Lower half of a two-pole 63 A, 440 V switch module, in a damp outdoor box; 100,000 a year. Datum: middle of the drive shaft, which lies along y in the seam, z=0.

- Shaft (the toggle): 6.7 mm journals at |y|=20.8 to 22.5; 10 mm across between them, with round baffles at |y|=6.05 to 8.45.
- Poles at y=±14.5: strips 9.5 x 2, underside z=-34 from |x|=6.3, rising to z=-29 below terminals 9 x 12 at x=±22.5; 8 mm screw heads underneath. Conductors up to 7 mm thick enter at z=-11.
- Sliders 7 x 12.1, bridges 8.8 wide, moving vertically at x=0.
- Middle crank: radius 8.5, eye 6.5 wide, stopped 11° (−x) and 45° (+x) from straight down, against 0.37 N m.
- Its 60 N spring bears at x=2.7, z=-26, round a 5.2 x 1.5 strut.
- Lid: 2.9 mm screws at x=±22.5, y=0; two 2.5 mm dowels, at (-29.5, 7.25) and (29.5, -7.25), and 2.5 mm holes at (-29.5, -7.25) and (29.5, 7.25); in each pole, 1.8 mm shields at |x|=15, down to z=-16.
- Pads: x=±39, y=8, z=-26, 3.5 mm screws. Floor: z=-36.5.

The case insulates, supports the springs and stands near arcs, so it is moulded in flame-retardant glass-filled nylon. Every pocket opens along the pull.

Three 13 mm chambers are divided by 1.5 mm partitions. The live poles take the outer two. The middle one holds the spring and the lid's screw bosses, away from live metal.

The strips lie in stepped beds. Sockets grip each terminal's foot with 0.06 mm of interference, and pockets below clear the screw heads. Mouths 7.6 mm wide admit the conductors.

Four guide posts per pole leave the slider 0.1 mm on each side at their foot and more above, through draft. A tapered lead-in helps the drive drop in.

A ridge with 18° slopes lets the spring rock, and a widening slot lets the strut slide through. Ribs stop the middle crank: 0.37 N m over 8.5 mm is 44 N.

The shaft runs in half bearings of 7 mm. Two lugs carry the module.

The model, in FreeCAD:

```python
"""Case."""

import FreeCAD as App
import Part
from FreeCAD import Vector
from math import cos, radians, sin, tan

DRAFT = 0.5
PLAY = 0.15
WALL = 2.5
PLINTH_Z = 13
PLINTH_BOSS_D = 7
RIB = 1.5
MODULE_Z = 39
POLE, CHAMBER_W, CHAMBER_L = 14.5, 13, 32.4
CASE_L, CASE_W, CASE_WALL, FLANGE_L, FLANGE_W = 63, 45, 1.8, 69, 50
SHELF_Z, FLANGE_TOP, FLANGE_Z, FOOT_Z = -13.5, -14.5, -17, PLINTH_Z - MODULE_Z
SLOPE_X, SLOPE_Z = 19, -8
LUG_X, LUG_Y, LUG_D, LUG_FLOOR = 39, 8, 14, 4
LID_T = 2
EAR_X = 29.5
EAR_Y = POLE / 2
EAR_D = 6
DOWEL_D = 2.6
BEARING_D = 7
SHAFT_D = 10
THROW = 28
CRANK_R = 8.5
PAST_CENTRE = 11
LINK_EYE = 6.5
LINK_SLOT = 1.9
SLIDER_L = 7
GUIDE_T, GUIDE_W, GUIDE_TOP, GUIDE_LEAD, FLOOR_Z = 2.2, 2.8, -12, 1.4, -34.6
TONGUE_W = 5.2
RIDGE_X, RIDGE_Z, RIDGE_L, RIDGE_T, RIDGE_SLOPE = 2.7, -26, 15.4, 3.2, 18
SHIELD_X = 15
SHIELD_T = 1.8
MOUTH_W = 7.6
STOP_W = 5.2
TERMINAL_X = 22.5
TERMINAL_L = 9
TERMINAL_W = 12
TERMINAL_GRIP = 0.06
STRIP_T = 2
STRIP_W = 9.5
STRIP_X = 6.3
STRIP_Z = -34
JOGGLE_H = 5
SEAT_X = 19
JOINT_HEAD = (8, 3.1)
BRIDGE_W = 8.8
FIX_HOLE = 3.9
LID_SCREW_Z = -1
LID_PILOT = 2.4
SEAT_Z, TERMINAL_Z = STRIP_Z + JOGGLE_H, STRIP_Z + JOGGLE_H + STRIP_T
STRIP_END = TERMINAL_X + TERMINAL_L / 2
SEATS_L, UNDER_SHELF = 2 * STRIP_END + 0.6, FLANGE_Z - 0.5


def mirrored(x, y):
    """A point and its mirror images about both axes."""
    return sorted({(i * x, j * y) for i in (1, -1) for j in (1, -1)})


MIDDLE = [(0, 0)]
POLES = mirrored(0, POLE)
LUGS = [(-LUG_X, LUG_Y), (LUG_X, LUG_Y)]
TERMINALS, LID_SCREWS = mirrored(TERMINAL_X, POLE), mirrored(TERMINAL_X, 0)


def lean(height, draft=DRAFT):
    """How far a drafted face leans over its height."""
    return abs(height) * tan(radians(draft))


def block(length, width, z0, z1, at=MIDDLE, draft=DRAFT):
    """Drafted rectangular pads or pockets, widest at z0."""
    x, y, inset = length / 2, width / 2, lean(z1 - z0, draft)
    pad = Part.makeWedge(-x, 0, -y, inset - y, inset - x, x, abs(z1 - z0), y, y - inset, x - inset)
    pad.rotate(Vector(0, 0, 0), Vector(1, 0, 0), 90 if z1 > z0 else -90)
    return [pad.translated(Vector(px, py, z0)) for px, py in at]


def boss(d, z0, z1, at=MIDDLE):
    """Drafted round bosses or holes, widest at z0."""
    r, height = d / 2, abs(z1 - z0)
    axis = Vector(0, 0, 1 if z1 > z0 else -1)
    return [Part.makeCone(r, r - lean(height), height, Vector(x, y, z0), axis) for x, y in at]


def rounded(length, width, r, z):
    """Outline of a rectangle with round corners."""
    arcs = []
    for i, (sx, sy) in enumerate(((1, 1), (-1, 1), (-1, -1), (1, -1))):
        centre = Vector(sx * (length / 2 - r), sy * (width / 2 - r), z)
        circle = Part.Circle(centre, Vector(0, 0, 1), r)
        arcs.append(Part.Arc(circle, radians(90 * i), radians(90 * (i + 1))).toShape())
    edges = []
    for arc, following in zip(arcs, arcs[1:] + arcs[:1]):
        edges += [arc, Part.makeLine(arc.Vertexes[-1].Point, following.Vertexes[0].Point)]
    return Part.Wire(edges)


def plate(length, width, z0, z1, r):
    """Drafted plate with round corners, widest at z0."""
    inset = lean(z1 - z0)
    top = rounded(length - 2 * inset, width - 2 * inset, r - inset, z1)
    return Part.makeLoft([rounded(length, width, r, z0), top], True, True)


def prism(points, width, y=0):
    """A profile in x and z, extruded along y to both sides of its middle."""
    corners = [Vector(px, y - width / 2, pz) for px, pz in points]
    return Part.Face(Part.makePolygon(corners + corners[:1])).extrude(Vector(0, width, 0))


def bearings():
    """The toggle runs on its two end journals; its baffles clear the partitions."""
    journal = Part.makeCylinder(BEARING_D / 2, FLANGE_W, Vector(0, -FLANGE_W / 2, 0), Vector(0, 1, 0))
    baffle = Part.makeCylinder(SHAFT_D / 2 + 2 * PLAY, 2 * POLE, Vector(0, -POLE, 0), Vector(0, 1, 0))
    return [journal, baffle]


tub_l = SEATS_L + 2 * CASE_WALL
case = plate(FLANGE_L, FLANGE_W, FLANGE_Z, FLANGE_TOP, 1.5)
case = case.fuse(block(CASE_L, CASE_W + 2 * lean(FLANGE_TOP), FLANGE_TOP, 0))
case = case.fuse(block(FLANGE_L, CASE_W, FLANGE_Z, FOOT_Z))
case = case.fuse(block(tub_l, CASE_W, FLANGE_Z, FLOOR_Z - RIB))
for z in (SHELF_Z, FOOT_Z):
    case = case.fuse(boss(LUG_D, FLANGE_Z, z, LUGS))
case = case.cut(boss(LUG_D - 5, SHELF_Z, FOOT_Z + LUG_FLOOR, LUGS))
case = case.cut([Part.makeCylinder(FIX_HOLE / 2, SHELF_Z - FOOT_Z, Vector(x, y, FOOT_Z)) for x, y in LUGS])
hollow = (FLANGE_L - tub_l) / 2 - CASE_WALL
case = case.cut(block(hollow, CASE_W - 2 * CASE_WALL, FOOT_Z, UNDER_SHELF, mirrored((tub_l + hollow) / 2, 0)))

# The middle chamber has nothing live in it: it takes the opening spring and the lid's screws
case = case.cut(block(CHAMBER_L, CHAMBER_W, 0, FLOOR_Z))
case = case.cut(block(CASE_L + 0.4, CHAMBER_W, 0, FLANGE_TOP))
case = case.fuse(boss(EAR_D + 2 * lean(FLANGE_TOP), FLANGE_TOP, 0, mirrored(EAR_X, EAR_Y)))
case = case.cut(boss(DOWEL_D, 0, FLANGE_TOP, mirrored(EAR_X, EAR_Y)))
case = case.cut(block(TERMINAL_L, CHAMBER_W, FLOOR_Z - RIB, UNDER_SHELF, LID_SCREWS))
case = case.fuse(boss(PLINTH_BOSS_D, FLANGE_TOP, LID_SCREW_Z - LID_T, LID_SCREWS))
case = case.cut(boss(LID_PILOT + 0.1, LID_SCREW_Z - LID_T, FLANGE_TOP - 1, LID_SCREWS))

# The spring rocks on a ridge, and its strut slides through it
half = [(RIDGE_L / 2 + 0.1, FLOOR_Z - RIDGE_Z), (RIDGE_L / 2, -lean(RIDGE_L / 2, RIDGE_SLOPE))]
ridge = half + [(0, 0)] + [(-x, z) for x, z in reversed(half)]
case = case.fuse(prism([(RIDGE_X + x, RIDGE_Z + z) for x, z in ridge], CHAMBER_W))
case = case.cut(block(RIDGE_L - 2 * WALL, CHAMBER_W - 1, FLOOR_Z - RIB, RIDGE_Z - RIDGE_T, [(RIDGE_X, 0)]))
slot_w, slot_h = TONGUE_W + 2.1, RIDGE_T + 0.2
slot_top = slot_w - 2 * slot_h / tan(radians(75))
slot = [(-slot_w / 2, -slot_h / 2), (slot_w / 2, -slot_h / 2), (slot_top / 2, slot_h / 2), (-slot_top / 2, slot_h / 2)]
case = case.cut(prism([(RIDGE_X + x, RIDGE_Z - RIDGE_T / 2 + z) for x, z in slot], LINK_SLOT))

# Ribs stop the middle crank at ON and OFF
for side, angle in ((-1, -PAST_CENTRE), (1, 2 * THROW - PAST_CENTRE)):
    x, z = CRANK_R * sin(radians(angle)), -CRANK_R * cos(radians(angle))
    x += side * ((LINK_EYE + WALL) / 2 - lean(z - FLOOR_Z))
    case = case.fuse(block(WALL, STOP_W, FLOOR_Z, z + 1.5, [(x, y) for _, y in mirrored(0, (POLE - STOP_W) / 2)]))

# Each pole: a chamber, a bed for the strips, and at each end a socket that grips the terminal's foot
case = case.cut(block(CHAMBER_L, CHAMBER_W, 0, STRIP_Z, POLES))
case = case.cut(block(2 * STRIP_X, CHAMBER_W, 0, FLOOR_Z, POLES))
case = case.cut(block(2 * (SEAT_X + lean(SEAT_Z)), STRIP_W + 2 * lean(STRIP_Z) + 0.2, 0, STRIP_Z, POLES))
taper = 2 * lean(TERMINAL_Z) - TERMINAL_GRIP
case = case.cut(block(TERMINAL_L + taper, TERMINAL_W + taper, 0, SEAT_Z, TERMINALS))
case = case.cut(boss(JOINT_HEAD[0] + 0.6, SEAT_Z, STRIP_Z, TERMINALS))
case = case.cut(block(TERMINAL_L, MOUTH_W, 0, FLANGE_TOP, mirrored(EAR_X, POLE)))  # too narrow for a finger
slope = [(SLOPE_X, 0), (CASE_L / 2, SLOPE_Z), (CASE_L / 2, 0)]
case = case.cut([prism([(side * x, z) for x, z in slope], 10, y) for side, y in mirrored(1, CASE_W / 2)])

# Slider guides with a lead-in, and ribs that back the lid's shields
guide_x, guide_y = (SLIDER_L + GUIDE_T) / 2 + 0.1, (BRIDGE_W + GUIDE_W) / 2 + 2 * PLAY
guides = mirrored(guide_x, POLE - guide_y) + mirrored(guide_x, POLE + guide_y)
case = case.fuse(block(GUIDE_T, GUIDE_W, FLOOR_Z, GUIDE_TOP, guides))
slim = 2 * lean(GUIDE_TOP - FLOOR_Z)
case = case.fuse(block(GUIDE_T - slim, GUIDE_W - slim, GUIDE_TOP, GUIDE_TOP + GUIDE_LEAD, guides, draft=25))
rib_x = SHIELD_X - (SHIELD_T + CASE_WALL) / 2
ribs = [at for y in (-1, 1) for at in mirrored(rib_x, POLE + y * CHAMBER_W / 2)]
case = case.fuse(block(CASE_WALL, GUIDE_W, STRIP_Z, GUIDE_TOP, ribs))
case = case.cut(bearings())

result = case.removeSplitter()
Part.show(result)
```
